- Carries the sprocket shaft of a tracked carrier, takes the track's pull off the gearbox and lines the two up.
- Datum: outer face of the side frame; "out" is toward the sprocket.
- Frame and wall: 8.5 mm together, with a hole just over 80. Behind them is the gearbox, with an 80 mm pilot bore 6.5 deep and eight M8 threads on a 102 circle. The top and bottom ones already hold the gearbox by cap screws, whose heads stand 8 mm out of the frame.
- Shaft: two 30 × 62 × 16 ball bearings, centred 0 and 58 mm out, with a sleeve between their outer rings. They go in from the gearbox's end.
- Sprocket hub: 45 mm seal diameter; its flange turns 79 mm out. The seal is 45 × 55 × 7.
- Worst load: 6.4 kN, mostly fore and aft, 101 mm out.
- Hosed and muddy. 120 a year.

Alignment decides how this is made: both bearing seats, the seal's seat and the 80 mm pilot are turned in one chucking from C45, so they share one axis. The pilot is 14 long, passes frame and wall, and enters the gearbox by 5.5.

A 62.02 bore lets the standing outer rings slide in. They stop at a shoulder on the outer side, and a circlip in a 65 groove holds them. Beyond the shoulder a 55 bore takes the seal. The barrel ends 78 out, 1 mm short of the turning hub.

The flange is 124 across and 12 thick. Six M8 screws use the free threads, and two 14 mm holes clear the gearbox's screw heads. Those two lie top and bottom, near the neutral line of a fore-and-aft load, so little is lost: 6.4 kN × 101 mm puts about 3.2 kN on the worst screw. The barrel's wall is 7 mm.

The model, in build123d:

```python
"""Bearing housing. Z points out along the shaft from the carrier's middle plane, so the frame's outer face is at z = 246; Y is upright."""

import math
from build123d import *

CLEAR = {3: 3.4, 4: 4.5, 5: 5.5, 6: 6.6, 8: 9, 10: 11, 12: 12.2, 16: 16.2}  # holes for screws, and for the shanks of pins
TUB_HALF = 240
FRAME_T = 6
FRAME_Y = TUB_HALF + FRAME_T
DRIVE_BEARING = (30, 62, 16)
PILOT_D, PILOT_Y, HOUSING_D, HOUSING_FLANGE, HOUSING_FLANGE_T, HOUSING_PCD, HOUSING_END = 80, 232, 76, 124, 12, 102, 324
BEARING_Y, SEAL, CIRCLIP_GROOVE, CIRCLIP_T = (238, 296), (45, 55, 7), 65, 2
HUB_Y = (312, 392)
HEAD_HOLE = 14  # in the housing's flange, over the two screws that hold the gearbox by itself


def on_circle(pcd, count, start=0):
    return [(pcd / 2 * math.cos(a), pcd / 2 * math.sin(a)) for a in (math.radians(start + 360 * k / count) for k in range(count))]


GEARBOX_HOLES = on_circle(HOUSING_PCD, 8)
OWN_HOLES = GEARBOX_HOLES[2::4]  # top and bottom
SHARED_HOLES = [p for p in GEARBOX_HOLES if p not in OWN_HOLES]


def stepped(start, steps, lead=0.5):
    """The (radius, z) outline of a run of diameters and lengths, with a lead-in on each outer corner. A third number sets that step's lead-in."""
    points, z = [], start
    for k, (d, length, *own) in enumerate(steps):
        before, after = steps[k - 1][0] if k else 0, steps[k + 1][0] if k + 1 < len(steps) else 0
        c = own[0] if own else lead
        points += [(d / 2 - c, z), (d / 2, z + c)] if c and before < d - 2.5 * c else [(d / 2, z)]
        z += length
        points += [(d / 2, z - c), (d / 2 - c, z)] if c and after < d - 2.5 * c else [(d / 2, z)]
    return points


def bored(start, steps, lead=0.5):
    """The (radius, z) outline of a through bore, with a lead-in at both mouths."""
    points = stepped(start, steps, 0)
    (r0, z0), (r1, z1) = points[0], points[-1]
    return [(r0 + lead, z0), (r0, z0 + lead), *points[1:-1], (r1, z1 - lead), (r1 + lead, z1)]


def half_section(outside, inside=None):
    """The sketch that is revolved about Z for a round piece."""
    inside = inside or [(0, outside[0][1]), (0, outside[-1][1])]
    return Plane.XZ * Face(Wire.make_polygon([*outside, *inside[::-1]]))


HOUSING_BORE = DRIVE_BEARING[1] + 0.02  # the outer rings stand still, and slide in
BEARING_HOUSING = (stepped(PILOT_Y, [(PILOT_D - 0.03, FRAME_Y - PILOT_Y, 1), (HOUSING_FLANGE, HOUSING_FLANGE_T, 1), (HOUSING_D, HOUSING_END - FRAME_Y - HOUSING_FLANGE_T, 1)]),
                   bored(PILOT_Y, [(HOUSING_BORE, BEARING_Y[0] - CIRCLIP_T - 0.15 - PILOT_Y), (CIRCLIP_GROOVE, CIRCLIP_T + 0.15), (HOUSING_BORE, HUB_Y[0] - BEARING_Y[0]), (SEAL[1], HOUSING_END - HUB_Y[0])], 1))

with BuildPart() as housing:
    revolve(half_section(*BEARING_HOUSING), Axis.Z)
    for d, places in ((CLEAR[8], SHARED_HOLES), (HEAD_HOLE, OWN_HOLES)):
        with Locations(places):
            Hole(d / 2, 2 * HOUSING_END)

result = housing.part
```
